Six of these per cart, 900 a year, tie the lower edges of thin plastic cabinet covers to a cast base, so that a cover stays put when knocked yet comes off for service. Taking the line where the cover's upright inner face meets the base's top as datum, the cover's edge is 3 mm above it and its inner face is flat for at least 20 mm up; an M4 screw comes up through the base 18 mm inside that face and stands 8 mm proud, and a steel plate begins 28 mm inside it.

The block has to give an M4 screw something to pull on and spread that pull over a thin cover. It is bonded to the cover and rests on the base. PA12, powder printed, needs no tool, and a batch of small blocks shares one build.

- **Depth:** 26 mm, from the cover's face to 8 mm past the screw. That leaves 5.5 mm of wall behind the hole and 2 mm of air before the steel plate.
- **Width and height:** 30 × 16 mm. The lowest 3 mm is below the cover's edge, so the bond is 13 mm high, close to 30 mm wide.
- **Hole:** 5 mm across and 11 mm deep, for a heat-set M4 insert 6 mm long. The screw reaches 8 mm in, so it passes the whole insert without touching the bottom.

The insert's metal thread outlasts repeated removal, which printed nylon threads would not.

The model, in FreeCAD:

```python
"""Cover block. The origin is on the screw's axis at the base's top; z runs up, and x toward the cover, whose inner face is at x = 18."""

import FreeCAD as App
import Part
from FreeCAD import Vector

BLOCK_W, BLOCK_D, BLOCK_H, BLOCK_SCREW = 30, 26, 16, 18  # bonded inside the covers


def holes(shape, points, d, start, end):
    for x, y in points:
        shape = shape.cut(Part.makeCylinder(d / 2, end - start, Vector(x, y, start)))
    return shape


def block(x0, x1, y0, y1, z0, z1, r=0):
    """Feature: a box between limits, with its upright edges rounded."""
    box = Part.makeBox(x1 - x0, y1 - y0, z1 - z0, Vector(x0, y0, z0))
    if r:
        upright = [e for e in box.Edges if abs(e.CenterOfMass.z - (z0 + z1) / 2) < 1e-6]
        box = box.makeFillet(r, upright)
    return box


part = block(BLOCK_SCREW - BLOCK_D, BLOCK_SCREW, -BLOCK_W / 2, BLOCK_W / 2, 0, BLOCK_H, 1)
part = holes(part, [(0, 0)], 5, 0, 11)

result = part
Part.show(result)
```
